The rear end of a gripper's air cylinder needs a removable closure, so that seals can be changed. Datum: the shoulder where the 16 mm bore ends, y = 0, rearward positive.

- Seat: 18 H9 from the shoulder to y 2.2, then a 30° lead-in that opens to 18.8 at y 2.9. Behind the circlip's groove the mouth is 19 across. The groove for a DIN 472 circlip, 19 x 1, runs from y 2.9 to 4.0. The circlip's lugs reach in to about 11.8 across.
- The housing ends at y 5; adapters bolt flat against it.
- At the end of its stroke the piston brings a 12 mm disc to y 1.25, and a bolt head 5.7 across to y 2.45.
- A urethane washer, 11 x 7 x 0.8, must catch the disc.
- Air at 5 bar, without leakage: 127 N on the closure.
- Light; 1,000 a year.

Only about 4 mm of depth is free, so the piston's end has to run into the cap. I turn it from 6061-T6: rim, groove and hollow in one chucking, the rear boss in a second.

The disc is 17.95 across and 2.9 thick. Air holds it and the circlip against the groove's rear wall, which puts its front at y 0.1.

Inside are three steps: a 13 mm dish for the piston's disc, an 11.4 seat for the washer with its floor 1.95 deep, and a 6.2 pocket to 2.75 for the bolt head, which keeps 0.4 clear.

That pocket would leave only 0.15 of metal in a 2.9 disc. A boss, 9 across and 0.9 high, brings the floor to 1.05. It fits inside the circlip's lugs and ends at y 3.9, below the housing's rear face.

A 16 x 1 O-ring in a 16.45 groove has 0.775 of room, a squeeze of about 22%.

The part in OpenSCAD (millimetres):

```openscad
/*
Rear cap. Its piston side is on z = 0, which is y 0.1 in the brief; z points to the rear.

COVER_Y, BORE_END and the places worked out from them count from the housing's front, 44 mm ahead of the brief's datum.
*/

$fn = 96;

EDGE = 0.3;  // chamfer on outer edges and lead-ins
BREAK = 0.2;  // chamfer on small pieces
COVER_Y = 26.1;
BORE_END = 44;
CLIP_T = 1;
CLIP_SLOT = 1.1;
STROKE = 11;
BOLT_ROOM = 6.2;
PISTON_HEAD = 3.2;
PISTON_RECESS = 1.1;
PILOT_DEPTH = 3.4;
PISTON_WEB = 0.8;
MAGNET_T = 1.5;
HOLDER_FLANGE = 0.5;
HOLDER_GAP = 0.05;
DAMPER_T = 0.8;
DAMPER_SEAT = 11.4;
DAMPER_SUNK = 0.3;
COVER_L = 3.2;
CAP_D = 17.95;
CAP_T = 2.9;
CAP_LAND = 0.5;
CAP_DISH = 13;  // the magnet runs into its dish
CAP_BOSS_D = 9;
CAP_BOSS_H = 0.9;
CAP_POCKET = 0.8;  // the bolt's head runs into its pocket
CAP_RING_GROOVE = 16.45;  // diameter of the O-ring's groove
CAP_RING_WIDTH = 1.3;  // width of the O-ring's groove
CAP_Y = BORE_END + CLIP_SLOT - CLIP_T;  // the air holds cap and circlip against the groove's rear wall
COVER_END = COVER_Y + COVER_L;
PISTON_Y = COVER_END + DAMPER_T - PISTON_RECESS;
PISTON_L = PILOT_DEPTH + PISTON_WEB;
HOLDER_L = PISTON_HEAD + MAGNET_T + HOLDER_GAP + HOLDER_FLANGE - PISTON_L;
CAP_FLOOR = PISTON_Y + PISTON_L + HOLDER_L + STROKE + DAMPER_T - CAP_Y;  // depth of the rear damper's seat

// Four corners [r, z] of an O-ring's groove in a face of radius r.
function groove(d, width, at, r) =
    [[r, at], [d / 2, at], [d / 2, at + width], [r, at + width]];

module cap() {
    r = CAP_D / 2;
    dish = CAP_DISH / 2;
    seat = DAMPER_SEAT / 2;
    boss = CAP_BOSS_D / 2;
    pocket = BOLT_ROOM / 2;

    rotate_extrude()
        polygon(concat(
            [[dish, 0], [r - BREAK, 0], [r, BREAK]],
            groove(CAP_RING_GROOVE, CAP_RING_WIDTH, CAP_LAND, r),
            [
                [r, CAP_T],
                [boss, CAP_T],
                [boss, CAP_T + CAP_BOSS_H - EDGE],
                [boss - EDGE, CAP_T + CAP_BOSS_H],
                [0, CAP_T + CAP_BOSS_H],
                [0, CAP_FLOOR + CAP_POCKET],
                [pocket, CAP_FLOOR + CAP_POCKET],
                [pocket, CAP_FLOOR],
                [seat, CAP_FLOOR],
                [seat, CAP_FLOOR - DAMPER_SUNK],
                [dish, CAP_FLOOR - DAMPER_SUNK]
            ]
        ));
}

cap();
```
